Under each lift motor of the drone is a hollow cast aluminium housing, open below. Close it, and let the closure carry and cool the motor's controller.

Datum: the boom's axis under the motor. The housing's rim lies 29 mm down. In plan it is 72 wide and 66 long each way: front flanks of R103.5 into an R24 nose, rear flanks of R360, rear corners R8. Its wall is 1.6 mm. M3 × 6 screws come through it square to the flanks, 19 down, at 42 ahead and 18 behind on both sides.

The controller weighs 75 g. Its 50 × 40 × 3 flange has M3 holes at 42 × 30 and should lie 31 mm down. It gives off 30 W in hover and may run about 25 K above the air; the rotor's wash blows over the outside. Controller and closure come off together, downward. 400 a year.

Thirty watts has to leave through this piece, so it is metal and the controller lies flat on it. In cast A356 the floor also passes heat up into the housing; I expect about 25 K with both in the wash, to be tested. That needs thermal paste between bare metal at rim and lugs. The cover's own 92 cm² outside shed only some 12 W at 25 K and 50 W/m²K; the other 18 W would need some 70 K to cross 0.1 mm of air over the joint's 10 cm², but 2 K through paste of 1 W/m K. At 400 a year, investment casting pays for a wax tool and gives the egg shape with thin walls in one step.

It is a dish 5 mm deep with 1.6 mm walls, matching the housing's outline, with an R4.5 lower edge. Under the controller the floor thickens to 3 mm. That spreads the heat and gives M3 screws six turns of thread, where 1.6 mm would give three. This seat is milled flat after casting.

Four lugs, 8 mm wide, rise inside the housing's wall with 0.1 mm of play and take the side screws. They are 4.5 mm thick: a 6 mm screw has 4.3 left after wall and play, so it uses nearly all of the thread and does not stand out inside.

As cast, the lugs would not keep that 0.1 mm: at ±0.5 %, cover and housing can each stray by 0.3 mm over the 68 mm across the lugs, and some covers would not go in. So the lugs' outer faces are cast 0.5 mm proud and milled together with the seat. The rim is cast 0.5 mm high and milled in the same cut: the cutter meets it at the lugs, where a step left standing would keep the housing from seating, and the paste needs it flat. I ask the housing's designer for the same: its inside cast 0.5 mm proud where the lugs bear, and its rim 0.5 mm long, both then milled to size; a housing cast wide would otherwise have nothing there to mill. The program shows the cover as milled; the wax tool adds the 0.5 mm.

Toward the inside of the dish the lugs' feet are rounded to R0.8, since a casting tends to tear at sharp inside corners. Toward the rim the wax tool must round them too; the milling then cuts that corner sharp, as the program shows it.

CAD program (CadQuery, mm):

```python
"""Mount cover. The mount's floor. It is the heat sink of the controller on it: with the mount, in the rotor's wash, it is expected to shed 30 W at about 25 K."""

import math
import cadquery as cq

MOUNT_W, MOUNT_END, MOUNT_NOSE, MOUNT_FLANK, MOUNT_CORNER = 72, 66, 24, 360, 8  # in plan: width, half length, and the radii of nose, rear flanks and rear corners
MOUNT_RIM = -29
MOUNT_BOTTOM = -34
COVER_EDGE = 4.5
MOUNT_WALL = 1.6
MOUNT_SCREW_YS, MOUNT_SCREW_Z = (-42, 18), -19
CAST_R = 0.8  # round the feet of the controller's land and of the lugs
# Sizes are as milled: the wax tool adds 0.5 to the land's top, the rim and the lugs' outer faces
COVER_LUG, COVER_PLAY, COVER_LAND = (8, 4.5), 0.1, 3  # the lugs: width and thickness; the thickness under the controller
ESC_FLANGE = (50, 40, 3)
ESC_HOLES = (42, 30)
FRONT_FLANK = ((MOUNT_W / 2) ** 2 + (MOUNT_END - MOUNT_NOSE) ** 2 - MOUNT_NOSE ** 2) / (MOUNT_W - 2 * MOUNT_NOSE)  # the radius that runs into the nose's


def on_mount(y, z, side):
    """A place on a mount's flank, with z pointing outward and y up."""
    radius = FRONT_FLANK if y < 0 else MOUNT_FLANK
    across = math.sqrt(radius ** 2 - y ** 2)
    return cq.Plane((side * (MOUNT_W / 2 - radius + across), y, z), (-y, side * across, 0), (side * across, y, 0))


COVER_SCREWS = [on_mount(y, MOUNT_SCREW_Z, side) for y in MOUNT_SCREW_YS for side in (-1, 1)]


def mount_plan(inset, z):
    """Egg-shaped, widest under the motor."""
    widest, end = MOUNT_W / 2 - inset, MOUNT_END - inset
    turn = math.asin((MOUNT_END - MOUNT_NOSE) / (FRONT_FLANK - MOUNT_NOSE))
    front_x = MOUNT_W / 2 - FRONT_FLANK + (FRONT_FLANK - inset) * math.cos(turn)
    front_y = -(FRONT_FLANK - inset) * math.sin(turn)
    # the rear flank runs into the corner's arc at this angle
    rear = math.asin((MOUNT_END - MOUNT_CORNER) / (MOUNT_FLANK - MOUNT_CORNER))
    rear_x = MOUNT_W / 2 - MOUNT_FLANK + (MOUNT_FLANK - inset) * math.cos(rear)
    rear_y = (MOUNT_FLANK - inset) * math.sin(rear)
    corner_x = MOUNT_W / 2 - MOUNT_FLANK + (MOUNT_FLANK - MOUNT_CORNER) * math.cos(rear)
    return (
        cq.Workplane("XY", origin=(0, 0, z))
        .moveTo(-corner_x, end)
        .lineTo(corner_x, end)
        .tangentArcPoint((rear_x, rear_y), relative=False)
        .tangentArcPoint((widest, 0), relative=False)
        .tangentArcPoint((front_x, front_y), relative=False)
        .tangentArcPoint((-front_x, front_y), relative=False)
        .tangentArcPoint((-widest, 0), relative=False)
        .tangentArcPoint((-rear_x, rear_y), relative=False)
        .tangentArcPoint((-corner_x, end), relative=False)
        .close()
    )


ESC_SEAT = MOUNT_BOTTOM + COVER_LAND


def cover_dish(inset):
    return (
        mount_plan(inset, MOUNT_BOTTOM + inset)
        .extrude(MOUNT_RIM - MOUNT_BOTTOM - inset)
        .faces("<Z")
        .edges()
        .fillet(COVER_EDGE - inset)
    )


def cover_blank():
    """The dish, with the controller's land and four lugs that stand inside the mount's wall."""
    (width, thickness), foot = COVER_LUG, MOUNT_BOTTOM + MOUNT_WALL / 2
    height = MOUNT_SCREW_Z - foot
    lugs = cq.Workplane("XY")
    for screw in COVER_SCREWS:
        lugs = lugs.union(
            cq.Workplane(screw)
            .moveTo(-width / 2, 0)
            .lineTo(-width / 2, -height)
            .lineTo(width / 2, -height)
            .lineTo(width / 2, 0)
            .threePointArc((0, width / 2), (-width / 2, 0))
            .close()
            .extrude(-MOUNT_WALL - COVER_PLAY - thickness)
        )
    # the lugs up to the rim
    feet = lugs.intersect(cover_dish(MOUNT_WALL / 2))
    # and above it, inside the mount's wall
    uppers = lugs.intersect(mount_plan(MOUNT_WALL + COVER_PLAY, MOUNT_RIM).extrude(-MOUNT_RIM))

    land = (
        cq.Workplane("XY", origin=(0, 0, foot))
        .rect(*ESC_FLANGE[:2])
        .extrude(ESC_SEAT - foot)
        .edges("|Z")
        .fillet(4)
    )
    cover = cover_dish(0).cut(cover_dish(MOUNT_WALL)).union(land)

    # the land's foot, on the dish's floor
    x, y, floor = ESC_FLANGE[0] / 2 + 0.5, ESC_FLANGE[1] / 2 + 0.5, MOUNT_BOTTOM + MOUNT_WALL
    cover = cover.edges(
        cq.selectors.BoxSelector((-x, -y, floor - 0.1), (x, y, floor + 0.1), boundingbox=True)
    ).fillet(CAST_R)

    # the lugs' feet, on the floor and up the wall; the box stops short of the rim to leave out the lugs' own corners
    cover = cover.union(feet)
    edges = []
    for screw in COVER_SCREWS:
        x, y = screw.origin.x, screw.origin.y
        edges += cover.edges(
            cq.selectors.BoxSelector(
                (x - width, y - width, foot), (x + width, y + width, MOUNT_RIM - 0.1), boundingbox=True
            )
        ).vals()
    cover = cover.newObject(edges).fillet(CAST_R)
    return cover.union(uppers)


cover = cover_blank()
for screw in COVER_SCREWS:
    cover = cover.cut(cq.Workplane(screw).circle(1.5).extrude(-(MOUNT_WALL + COVER_LUG[1] + 1)))
cover = cover.cut(
    cq.Workplane("XY", origin=(0, 0, ESC_SEAT)).rarray(*ESC_HOLES, 2, 2).circle(1.5).extrude(-COVER_LAND)
)

result = cover
```
